Please design the bottom closure for a palm-sized servo housing. Take the seam with the housing as z = 0 and the middle of the case as x = y = 0.

The housing above is 40.4 x 20 mm outside and 38.4 x 18 mm inside, with a 4 mm round post in each corner on 35.6 x 15.2 mm. Four 2 x 30 mm screws with 3.8 mm heads enter from below at the posts and must reach at least 26 mm above the seam.

A circuit board, 30.6 x 17.4 mm and centred on the case, lies with its lower face at z = 1.1 and needs 2 mm clear beneath it; the closure also keeps it from dropping. At the +x end a soft lead grommet sits half in each shell. Its neck is 6.1 x 3.1 mm, to be pinched by 0.3 mm each way, and its inner flange is 7.6 mm wide, 1 mm thick and reaches z = -1.4.

Dust should have no straight way in. We build 50,000 a year.

A shallow moulded tray does this, in PA6 with 30% glass. It is 2.6 mm deep with a 1.2 mm floor, which leaves 2.5 mm under the board. The 30 mm screws then reach 27.4 mm above the seam.

Four lips, 0.8 mm thick and 0.9 mm high, stand inside the housing's walls with 0.05 mm of play. They locate the tray, cover most of the seam against dust, and end 0.2 mm under the board, so it can't drop. They stop short of the corner posts.

The corners stay solid under the posts, so the screws clamp plastic on plastic instead of bending the floor. Their holes are 2.3 mm at the seam.

Half of the grommet's notch, which is 5.8 x 2.8 mm in all, is cut in the +x wall. Its sides lean 5 degrees, which releases the mould and wedges the soft neck. The lip is cut away there for the inner flange.

CAD program (FreeCAD, mm):

```python
"""Base. Its origin is on the seam with the housing, in the middle of the case."""

import math
import FreeCAD as App
import Part
from FreeCAD import Vector

CASE_L, CASE_W, CORNER_R = 40.4, 20, 1.2
BASE_H = 2.6
WALL, PLATE, DRAFT = 1, 1.2, 0.6  # the housing's side walls; the tray's floor; degrees
ROOM_L, ROOM_W, INNER_R = CASE_L - 2 * WALL, CASE_W - 2 * WALL, 0.4
LIP_T, LIP_H, LIP_PLAY = 0.8, 0.9, 0.05  # the lips that set the shells to each other
LEAD_IN = 0.3  # chamfers for assembly
SEAM_BREAK = 0.2  # chamfer that marks each seam
EDGE_R = 0.4
RELIEF = 0.2
SCREW_PITCH = (35.6, 15.2)
CLEAR_D = 2.3
POST_D = 4
NECK = (5.8, 2.8)  # as pinched in the notch; the free neck is 0.3 larger each way
NECK_DRAFT = 5
FLANGE = (7.6, 4.4)
FLANGE_T = 1
SCREWS = [Vector(sx * SCREW_PITCH[0] / 2, sy * SCREW_PITCH[1] / 2, 0) for sx in (-1, 1) for sy in (-1, 1)]


def tan(degrees):
    return math.tan(math.radians(degrees))


def case_outline(z, inset=0):
    """The rounded outline of the case at height z."""
    x, y = CASE_L / 2 - CORNER_R, CASE_W / 2 - CORNER_R
    centres = [(x, y), (-x, y), (-x, -y), (x, -y)]
    arcs = [
        Part.makeCircle(CORNER_R - inset, Vector(cx, cy, z), Vector(0, 0, 1), 90 * i, 90 * (i + 1))
        for i, (cx, cy) in enumerate(centres)
    ]
    edges = []
    for arc, following in zip(arcs, arcs[1:] + arcs[:1]):
        edges += [arc, Part.makeLine(arc.Vertexes[-1].Point, following.Vertexes[0].Point)]
    return Part.Wire(edges)


def post(d, root, tip, draft=DRAFT):
    """A round boss or core pin, d across at height root, drafted toward height tip."""
    length = abs(tip - root)
    return Part.makeCone(d / 2, d / 2 - length * tan(draft), length, Vector(0, 0, root), Vector(0, 0, tip - root))


def lips(z):
    """The lips on a seam at height z, with a lead-in on their outer edges."""
    # Four straight lips, between the corner posts
    along_x = SCREW_PITCH[0] - POST_D - 2 * LEAD_IN
    along_y = SCREW_PITCH[1] - POST_D - 2 * LEAD_IN
    x, y = ROOM_L / 2 - LIP_PLAY, ROOM_W / 2 - LIP_PLAY
    bars = [
        Part.makeBox(along_x, LIP_T, LIP_H, Vector(-along_x / 2, -y, z)),
        Part.makeBox(along_x, LIP_T, LIP_H, Vector(-along_x / 2, y - LIP_T, z)),
        Part.makeBox(LIP_T, along_y, LIP_H, Vector(-x, -along_y / 2, z)),
        Part.makeBox(LIP_T, along_y, LIP_H, Vector(x - LIP_T, -along_y / 2, z)),
    ]
    ring = []
    for bar in bars:
        top = [e for e in bar.Edges if e.CenterOfMass.z > z + LIP_H - 0.01]
        outer = [e for e in top if abs(e.CenterOfMass.x) > ROOM_L / 2 - 2 * LIP_PLAY or abs(e.CenterOfMass.y) > ROOM_W / 2 - 2 * LIP_PLAY]
        ring.append(bar.makeChamfer(LEAD_IN, outer))
    return ring


def notch(x, length):
    """The notch in the seam: along X from x, drafted both ways from the seam."""
    half, high = NECK[0] / 2, NECK[1] / 2
    narrow = half - high * tan(NECK_DRAFT)
    points = [(half, 0), (narrow, high), (-narrow, high), (-half, 0), (-narrow, -high), (narrow, -high)]
    profile = Part.makePolygon([Vector(x, y, z) for y, z in points + points[:1]])
    return Part.Face(profile).extrude(Vector(length, 0, 0))


base = Part.makeLoft([case_outline(-BASE_H, BASE_H * tan(1)), case_outline(0)], True, True)
base = base.makeFillet(EDGE_R, [e for e in base.Edges if e.CenterOfMass.z < -BASE_H + 0.01])
base = base.makeChamfer(SEAM_BREAK, [e for e in base.Edges if e.CenterOfMass.z > -0.01])

dish_l, dish_w = ROOM_L - 2 * (LIP_PLAY + LIP_T), ROOM_W - 2 * (LIP_PLAY + LIP_T)
dish_h = BASE_H - PLATE
dish = Part.makeBox(dish_l, dish_w, dish_h, Vector(-dish_l / 2, -dish_w / 2, -dish_h))
dish = dish.makeFillet(INNER_R, [e for e in dish.Edges if e.CenterOfMass.z < -dish_h + 0.01])
dish = dish.cut([Part.makeCylinder(POST_D / 2, BASE_H, p - Vector(0, 0, BASE_H)) for p in SCREWS])
base = base.cut(dish)
base = base.fuse(lips(0)).removeSplitter()

# Notch for the strain relief, and room for its inner flange
base = base.cut(notch(CASE_L / 2 - 2 * WALL, 3 * WALL))
flange_w = FLANGE[0] + RELIEF
base = base.cut(Part.makeBox(2 * FLANGE_T, flange_w, BASE_H, Vector(ROOM_L / 2 - 2 * FLANGE_T, -flange_w / 2, PLATE - BASE_H)))
base = base.cut([post(CLEAR_D, 0, -BASE_H).translated(p) for p in SCREWS])

result = base.removeSplitter()
Part.show(result)
```
